Each of a gripper's three jaws needs a locating pin that puts its exchangeable finger in the same place every time. Heights are in mm from the jaw's top face.
- Jaw: hardened steel with a ground hole, 3 H6, 5 deep, with a 0.3 chamfer. The pin stays in it for life.
- Finger: a 5 mm locating hole, 3 deep, that is slipped on and off by hand. An M5 screw 8 mm away clamps it.
- Side load: 92 N if the screw's clamping slips.
- Coolant mist; the pin must not wear as fingers are changed.
- The finger must rest on the jaw, not on the pin.
- 1,500 a year.

Two diameters do the two jobs. The head is 5 h7, for a finger that slips on by hand. The shank is 3.012 mm, a light press in the 3 H6 hole, and the head's shoulder stops it on the jaw's face.

The head is 2.5 mm high, half a millimetre less than the finger's hole is deep, so the finger seats on the jaw. The shank is 4 mm long and leaves 1 mm below it for trapped air and chips. If the clamping slips, the shank sees 92 / 7.1 mm² = 13 MPa in shear.

Fingers rub on the head at each change, in coolant, so I use 420 stainless, hardened. The pin is turned from bar and then ground on head, shank and top, with head and shank true to each other within 0.01 mm. Chamfers at both ends lead it into its holes.

The part in CadQuery (millimetres):

```python
"""Finger pin."""

import cadquery as cq

EDGE = 0.3  # broken edges
LEAD = 0.5  # lead-in chamfers
PIN_D = 5
PIN_H = 2.5
SHANK_D = 3
SHANK_L = 4
SHANK_PRESS = 0.012


def half_section(*corners):
    """Half of a turned section, from (diameter, height) corners."""
    return cq.Workplane("XZ").polyline([(d / 2, z) for d, z in corners]).close()


def finger_pin_outside():
    shank = SHANK_D + SHANK_PRESS
    return [
        (shank - 2 * EDGE, -SHANK_L),
        (shank, LEAD - SHANK_L),
        (shank, 0),
        (PIN_D, 0),
        (PIN_D, PIN_H - EDGE),
        (PIN_D - 2 * EDGE, PIN_H),
    ]


pin = half_section((0, -SHANK_L), *finger_pin_outside(), (0, PIN_H)).revolve(
    360, (0, 0, 0), (0, 1, 0)
)

result = pin
```
